A brushed motor drives a vacuum's floor roller through a small gearbox, and its first pinion has to sit on the motor's knurled 2.3 mm shaft, which ends 8 mm above the motor's face. It meshes with an acetal gear of 44 teeth, module 0.5, 20 degrees, profile shift −0.3, on a shaft 14 mm away, whose teeth lie from 2.6 to 6.4 mm above that face. The gearbox's plate reaches up to 2 mm and its roof starts at 12. The pinion runs at 8,800 rpm with about 7 mN m, and sees 32 mN m when the roller jams; it should run quietly and without oil changes, in 200,000 gearboxes a year.

The centre distance of 14 mm and 44 teeth leave 12 teeth for the pinion. So few would be undercut, so I shift the profile by +0.3, which matches the gear's −0.3 and keeps the distance.

The program draws each flank as a single arc, which strays up to 0.02 mm from the involute where the teeth touch. With 12 teeth at 8,800 rpm this would whine at 1,760 Hz, so the teeth as drawn miss the quiet running; the mould must be cut to the true involute.

Nylon runs quietly on acetal, better than acetal on itself. At a jam the tooth force is 0.032 / 0.003 = 11 N. Over 3.8 mm of face at module 0.5 and a form factor of 0.3 this is about 19 MPa, which nylon bears.

The teeth run from 2.4 to 6.9 mm, so they overlap the gear on both sides. The bore is 2.26 mm, 0.04 under the shaft, and the knurl bites into it. The wall to the tooth roots is still 1.4 mm.

A closed cap above the teeth meets the shaft's end and sets the height when the pinion is pressed on. The moulding gate sits on this cap, away from the teeth.

CAD program (CadQuery, mm):

```python
"""Roller pinion."""

import math
import cadquery as cq

DRAFT = 0.6
LOW = (2.6, 6.4)
SHIFT = 0.3
BACKLASH = 0.06
SHAFT_END = 8
ROLLER_STAGES = [(0.5, 12, 44), (0.6, 18, 28), (0.6, 28, 36)]


def gear(module, teeth, shift, z0, z1):
    """Spur teeth of 20 degrees; a tooth lies on +x. Each flank is drawn as one arc, on this pinion within 0.02 of the involute; cut the mould to the true involute."""
    angle = math.radians(20)
    pitch, base = module * teeth / 2, module * teeth / 2 * math.cos(angle)
    root, tip = pitch + module * (shift - 1.25), pitch + module * (shift + 1)
    middle = (max(base, root) + tip) / 2

    def involute(a):
        return math.tan(a) - a

    def half(r):
        thickness = module * (math.pi / 2 + 2 * shift * math.tan(angle)) - BACKLASH
        return thickness / (2 * pitch) + involute(angle) - involute(math.acos(min(base / r, 1)))

    def spot(k, r, side):
        a = k * 2 * math.pi / teeth + side * half(r)
        return r * math.cos(a), r * math.sin(a)

    outline = cq.Workplane("XY", origin=(0, 0, z0)).moveTo(*spot(0, root, -1))
    for k in range(teeth):
        if k:
            outline = outline.lineTo(*spot(k, root, -1))
        outline = (
            outline.threePointArc(spot(k, middle, -1), spot(k, tip, -1))
            .lineTo(*spot(k, tip, 1))
            .threePointArc(spot(k, middle, 1), spot(k, root, 1))
        )
    return outline.close().extrude(z1 - z0)


stage = ROLLER_STAGES[0]
shaft = 2.3

r, mouth = shaft / 2 - 0.02, LOW[0] - 0.2
top = LOW[1] + 0.5

boss = (
    cq.Workplane("XY", origin=(0, 0, top))
    .circle(4.6 / 2)
    .extrude(SHAFT_END + 1.2 - top, taper=DRAFT)
)
bore = (
    cq.Workplane("XZ")
    .polyline([(0, mouth), (r + 0.3, mouth), (r, mouth + 0.3), (r, SHAFT_END), (0, SHAFT_END)])
    .close()
    .revolve(360, (0, 0), (0, 1))
)

result = gear(stage[0], stage[1], SHIFT, mouth, top).union(boss).cut(bore)
```
